The rear of a drone's camera housing is open. It needs a closure that also holds the camera block inside. Datum: the centre of the opening; x across, z up.

- Housing: printed nylon, 52 mm wide and 66 mm high outside, with 4 mm bevels at the corners, their edges rounded to 1 mm. It has pilot holes 9 mm deep for 2.2 × 9.5 mm tapping screws at (±20.5, ±27.5).
- Camera block: 95 g and 88 mm long with its lens, in an ABS case, with its flat back, 34 mm wide and 42 mm high, against the closure. Two M2.5 threads, 5 mm deep, at (0, ±12) take 6 mm screws.
- The block gives off 3 W, which the nylon housing holds in.
- Landings double the block's weight.
- Light rain. 80 a year.

The closure has two jobs beyond shutting the housing: holding a block that sticks out 88 mm, and letting its heat escape. Aluminium does both. The camera's back lies flat on the plate, which carries the 3 W with hardly any drop of its own; the air and the block's ABS set the temperature. Over the plate's 34 cm², air at 5 m/s (35 W/m²K) takes 3 W when the plate is 25 K warmer, but still air (15 W/m²K) only when it is about 60 K warmer. The ABS adds some 10 K for each millimetre of its wall. So the camera mustn't run for long in still air. Block and plate hold about 100 J/K and warm by up to 1.8 K a minute: ten minutes on the ground add at most 18 K, and longer work on the bench needs a fan.

A flat plate of 6061-T6, 2 mm thick, is routed from sheet. In a landing the block weighs 1.9 N at 44 mm at most, only 0.08 N m, so stiffness is ample. The thickness also suits the screws: 4 mm of the M2.5 screws enters the camera's 5 mm threads, and 7.5 mm of the tapping screws enters the 9 mm pilots.

The outline repeats the housing's, bevels included, with 1 mm corner radii, so no edge stands proud. Four 2.4 mm and two 2.9 mm holes are all plain clearance holes. Nothing needs masking, and the plate is anodised all over.

Left bare, the joint between plate and printed housing would let rain creep in, and so would the two holes that lead to the camera. So the plate goes on with a thin bead of neutral-cure silicone round the housing's rim, inside the four tapping screws, and a dab under the heads of the two M2.5 screws. This kind gives off no acid that could corrode the camera. Whoever takes the plate off cuts the bead and lays a new one.

The part in FreeCAD (millimetres):

```python
"""Camera back. The origin is the housing's centre, 42 mm ahead of the opening; y points to the rear."""

import math

import FreeCAD as App
import Part
from FreeCAD import Vector

CLEAR = {2: 2.4, 2.5: 2.9, 3: 3.4, 4: 4.5, 5: 5.5}
CAMERA = (52, 84, 66)
CAMERA_BEVEL = 4
CAMERA_PLATE = 2
CAMERA_SCREWS = [(x, z) for x in (-20.5, 20.5) for z in (-27.5, 27.5)]
MODULE_SCREW = 12
RIGHT = Vector(0, -1, 0)


def rods(d, spots, way, length):
    return [Part.makeCylinder(d / 2, length, Vector(*at), way) for at in spots]


def holes(shape, d, spots, way, depth):
    return shape.cut(rods(d, spots, way, depth))


def both_halves(half):
    return [*half, *[(-x, y) for x, y in reversed(half)]]


def outline(points, y, radius):
    """A polygon with rounded corners."""
    corners = [Vector(x, y, z) for x, z in points]
    arcs = []
    for i, corner in enumerate(corners):
        back = (corners[i - 1] - corner).normalize()
        ahead = (corners[(i + 1) % len(corners)] - corner).normalize()
        half = back.getAngle(ahead) / 2
        reach = radius / math.tan(half)
        middle = (back + ahead).normalize() * (radius / math.sin(half) - radius)
        arcs.append((corner + back * reach, corner + middle, corner + ahead * reach))
    edges = []
    for i, arc in enumerate(arcs):
        edges.append(Part.LineSegment(arcs[i - 1][2], arc[0]).toShape())
        edges.append(Part.Arc(*arc).toShape())
    return Part.Face(Part.Wire(edges))


def camera_section(y):
    w, h = CAMERA[0] / 2, CAMERA[2] / 2
    return outline(both_halves([(w - CAMERA_BEVEL, -h), (w, CAMERA_BEVEL - h), (w, h - CAMERA_BEVEL), (w - CAMERA_BEVEL, h)]), y, radius=1)


# Fitted with neutral-cure silicone: a bead on the housing's rim, inside the tapping screws, and a dab under each M2.5 head
plate = camera_section(CAMERA[1] / 2).extrude(Vector(0, CAMERA_PLATE, 0))
face = CAMERA[1] / 2 + CAMERA_PLATE
plate = holes(plate, CLEAR[2], [(x, face, z) for x, z in CAMERA_SCREWS], RIGHT, CAMERA_PLATE)
plate = holes(plate, CLEAR[2.5], [(0, face, z) for z in (-MODULE_SCREW, MODULE_SCREW)], RIGHT, CAMERA_PLATE)

result = plate
Part.show(result)
```
